In a wheel gearbox, this shaft takes 12 N m at peak drive and 18 N m under the brake from a bevel ring gear, and passes it at 5:1 to a 70-tooth spur gear of module 1.5 and profile shift -0.3, whose axis is 63 mm away. From the shaft's inner end, a 6001 bearing sits at 0.2 to 8.2 mm, the spur gear at 14 to 28, the ring gear with its 12 mm bore and 4 mm keyway at 38 to 51, and a second 6001 at 51 to 59. The spur gear slides 7.4 mm toward the ring gear to free the wheel and must stay in mesh; the case is packed with grease, and 200 shafts are needed a year.

A 5:1 ratio gives a pinion of 14 teeth, which is small enough to cut on the shaft itself. Fourteen teeth would be undercut, so the profile is shifted by 0.3; about 0.18 is the least that avoids it.

The pinion runs from 13 to 38 mm. The sliding gear uses 14 to 35.4, so it never leaves the teeth. At 18 N m the tooth force is 18 / 0.0105 = 1.7 kN, or about 250 MPa at the root over the gear's 14 mm face. That calls for 16MnCr5, case-hardened to 60 HRC.

The blank is turned and the keyseat milled, then the pinion is hobbed and the journals are ground after hardening. The 16 mm shoulder lies below the 18.2 mm tooth root, so the hob runs out freely.

The ring gear's key is the tightest spot. Its 6 mm of straight side stands 1.5 mm proud and sees about 330 MPa under full braking, which is to be tested.

The model, in CadQuery:

```python
"""Countershaft, along z: its inner end lies at z = -66, and the ring gear's end points up."""

import math
import cadquery as cq

K6 = 0.01  # a journal's oversize in its bearing
MODULE = 1.5
PINION_TEETH = 14
SHIFT = 0.3
BACKLASH = 0.08
END_FLOAT = 0.2
COUNTER_BEARING_Z = (-66, -15)
PINION_Z = (-53, -28)
RING_KEY_Z = -22


def polar(r, angle):
    return (r * math.cos(math.radians(angle)), r * math.sin(math.radians(angle)))


def shaft(d, z0, z1):
    """A round length of shaft from z0 to z1."""
    return cq.Workplane("XY", origin=(0, 0, z0)).circle(d / 2).extrude(z1 - z0)


def keyseat(d, z, width, length, depth):
    """A DIN 6885 A seat on the +x side of a shaft."""
    return (
        cq.Workplane("YZ", origin=(d / 2 - depth, 0, z))
        .slot2D(length, width, 90)
        .extrude(depth + 1)
    )


RING_KEY = (12, RING_KEY_Z, 4, 10, 2.5)


def tooth_flank(module, teeth, shift, backlash):
    """(radius, half angle in degrees) up one flank of a 20 degree involute tooth, from root to tip."""
    pitch, pressure = module * teeth / 2, math.radians(20)
    base, root, tip = pitch * math.cos(pressure), pitch + module * (shift - 1.25), pitch + module * (shift + 1)
    involute = lambda a: math.tan(a) - a
    at_base = (module * (math.pi / 2 + 2 * shift * math.tan(pressure)) - backlash) / (2 * pitch) + involute(pressure)
    low = max(base, root)
    radii = [root] * (root < base) + [low + (tip - low) * k / 4 for k in range(5)]
    return [(r, math.degrees(at_base - involute(math.acos(min(base / r, 1))))) for r in radii]


def spur_teeth(teeth, shift, z0, z1):
    """A spur gear from z0 to z1, solid to its axis."""
    flank = tooth_flank(MODULE, teeth, shift, BACKLASH)
    pitch_angle = 360 / teeth
    gear = cq.Workplane("XY", origin=(0, 0, z0)).moveTo(*polar(flank[-5][0], -flank[-5][1]))
    for k in range(teeth):
        rising, falling, following = [
            [polar(r, n * pitch_angle + s * a) for r, a in flank]
            for n, s in ((k, -1), (k, 1), (k + 1, -1))
        ]
        gear = (
            gear.spline(rising[-4:], includeCurrent=True)
            .lineTo(*falling[-1])
            .spline(falling[-2:-6:-1], includeCurrent=True)
        )
        for point in falling[:-5][::-1] + following[:-4]:
            gear = gear.lineTo(*point)
    return gear.close().extrude(z1 - z0)


journals = (
    shaft(12 + K6, COUNTER_BEARING_Z[0], COUNTER_BEARING_Z[1] + 8)
    .faces("<Z or >Z")
    .edges()
    .chamfer(0.5)
)
collar = (
    shaft(16, COUNTER_BEARING_Z[0] + 8 + END_FLOAT, PINION_Z[0])
    .faces("<Z")
    .edges()
    .chamfer(0.5)
)

result = (
    journals.union(collar)
    .union(spur_teeth(PINION_TEETH, SHIFT, *PINION_Z))
    .cut(keyseat(*RING_KEY))
)
```
